Bolted to each end of a fixed guide block, this cover turns two rows of greased 3 mm balls from tracks at ±11.5 mm back into 3.2 mm return holes at ±6.5 mm, round half-spools of 2.5 mm radius and 4.82 mm height at ±9 mm, with the table at up to 500 mm/s. From the middle of the block's end face at ball level, the block has a hole 2 mm wide and 1.3 mm deep at the centre, M2 threads at ±2.8 mm, and a rebate 1.4 mm long from 2.5 mm up to its top at 3.3 mm; outside the cover lie a 0.5 mm rubber wiper and a 0.4 mm steel plate, with holes of 3.7 and 2.2 mm at the screws and slots 1.6 mm high at ±9 mm. The space is 23.5 mm wide, 3.5 mm down, 3.7 mm up and 9 mm long with plate and screw heads, plus the table's track hollows, 1.5 mm in radius, and a 1.2 mm slot behind each out to 14.1 mm; 6,000 a year.

Curved ball channels are hard to mill and easy to mould, and acetal slides well against steel, so this is an acetal moulding whose core forms the turns. Each is a half ring of 3.2 mm section, 0.1 mm clear of the balls. It reaches 4.1 mm deep, so a 5 mm cover keeps 0.9 mm behind it.

The balls must leave the track without a step. A tongue 0.8 mm wide runs in the slot behind each track, 0.2 mm clear, and picks them up on a tangent.

The turns must also stay level with the tracks. A 1.95 mm pilot centres the cover, and a ledge 16 mm wide in the rebate stops it from tilting.

On the outside, two 0.4 mm bosses take the screws' load from the steel plate, so the 0.5 mm wiper is pinched by only 0.1 mm. Two 1.5 mm pegs hold wiper and plate level. A slot cored into the thick middle leaves a 1.2 mm floor.

The part in CadQuery (millimetres):

```python
"""Guide cover. Its origin is on the block's end face, level with the balls; y points away from the block."""

from math import radians, tan
import cadquery as cq

CLEAR = {2: 2.2, 3: 3.4, 4: 4.5}
MOUTH = 0.3  # chamfer at the pegs' tips
BALL_X = 11.5
BALL_Z = 21
TURN_R = 2.5
TABLE_RELIEF = (2.6, 1.2)
RETURN_D = 3.2
BLOCK_X = 11.25
BLOCK_TOP = 24.3
COVER_T, COVER_H, DRAFT = 5, 2 * (BLOCK_TOP - BALL_Z), 1
COVER_SCREW_X = 2.8
COVER_CORE_W, COVER_CORE_H, COVER_FLOOR = 1.5, 4.4, 1.2
PILOT_D = 2
PILOT_L = 1
LEDGE_X = 8
LEDGE_L = 1.2
REBATE_DEPTH = 0.8
BOSS_D, BOSS_H = 3.6, 0.4  # they carry the screws' load past the rubber lip
SCOOP_R, SCOOP_PLAY = 1.3, 0.2
TONGUE_REACH, TONGUE_W = TABLE_RELIEF[0] - SCOOP_PLAY, TABLE_RELIEF[1] - 2 * SCOOP_PLAY
RETURN_SEAT_H, RETURN_PLAY = 4.9, 0.04
GATE_ROOM_W, GATE_ROOM_DEPTH = 1.8, 1.1  # clears the return guide's gate mark
PEG_X = 9
PEG_D = 1.5
PEG_L = 1.3
SLIP = 0.05
BACK = (0, -1, 0)
SIDES = (-1, 1)


def across(y):
    """The sketch plane across the stroke at y; a sketch on it is drawn in (x, z)."""
    return cq.Workplane("XZ", origin=(0, y, 0))


def ball_turn(x):
    """The half ring that the balls sweep in a turn about the upright at x."""
    return across(0).center(x, 0).moveTo(TURN_R, 0).circle(RETURN_D / 2).revolve(180, (0, 0, 0), (0, 1, 0))


def return_seat(x):
    """The room for a return guide on the upright at x."""
    seat = cq.Workplane("XY").cylinder(RETURN_SEAT_H, TURN_R + RETURN_PLAY)
    gate_room = cq.Workplane("XY").box(GATE_ROOM_W, 2 * GATE_ROOM_DEPTH, COVER_H)
    return seat.union(gate_room).translate((x, 0, 0))


cover = (
    across(0)
    .rect(2 * BLOCK_X, COVER_H)
    .workplane(offset=-COVER_T)
    .rect(*[size - 2 * COVER_T * tan(radians(DRAFT)) for size in (2 * BLOCK_X, COVER_H)])
    .loft(ruled=True)
)

# each scoop fills the table's raceway; its tongue runs in the relief, behind the balls, and picks them up on a tangent
scoops = across(0).pushPoints([(s * BALL_X, 0) for s in SIDES]).circle(SCOOP_R).extrude(-COVER_T)
tongues = (
    across(0)
    .pushPoints([(s * (BALL_X + TONGUE_REACH / 2), 0) for s in SIDES])
    .rect(TONGUE_REACH, TONGUE_W)
    .extrude(-COVER_T)
)
cover = cover.union(scoops).union(tongues)

for side in SIDES:
    x = side * (BALL_X - TURN_R)
    cover = cover.cut(ball_turn(x)).cut(return_seat(x))

screws = [(s * COVER_SCREW_X, 0) for s in SIDES]
bosses = across(COVER_T).pushPoints(screws).circle(BOSS_D / 2).extrude(-BOSS_H)
bores = across(0).pushPoints(screws).circle(CLEAR[2] / 2).extrude(-(COVER_T + BOSS_H))
cover = cover.union(bosses).cut(bores)

pegs = across(COVER_T).pushPoints([(s * PEG_X, 0) for s in SIDES]).circle(PEG_D / 2).extrude(-PEG_L)
cover = cover.union(pegs).edges(">Y").chamfer(MOUTH)

ledge_t = REBATE_DEPTH - SLIP
ledge = across(0).center(0, (COVER_H - ledge_t) / 2).rect(2 * LEDGE_X, ledge_t).extrude(LEDGE_L)
core = across(COVER_T).slot2D(COVER_CORE_H, COVER_CORE_W, 90).extrude(COVER_T - COVER_FLOOR, taper=DRAFT)
pilot = cq.Solid.makeCone(
    (PILOT_D - SLIP) / 2, (PILOT_D - SLIP) / 2 - 0.1, PILOT_L, cq.Vector(0, 0, 0), cq.Vector(*BACK)
)
cover = cover.union(ledge).cut(core).union(cq.Workplane(obj=pilot))

result = cover
```
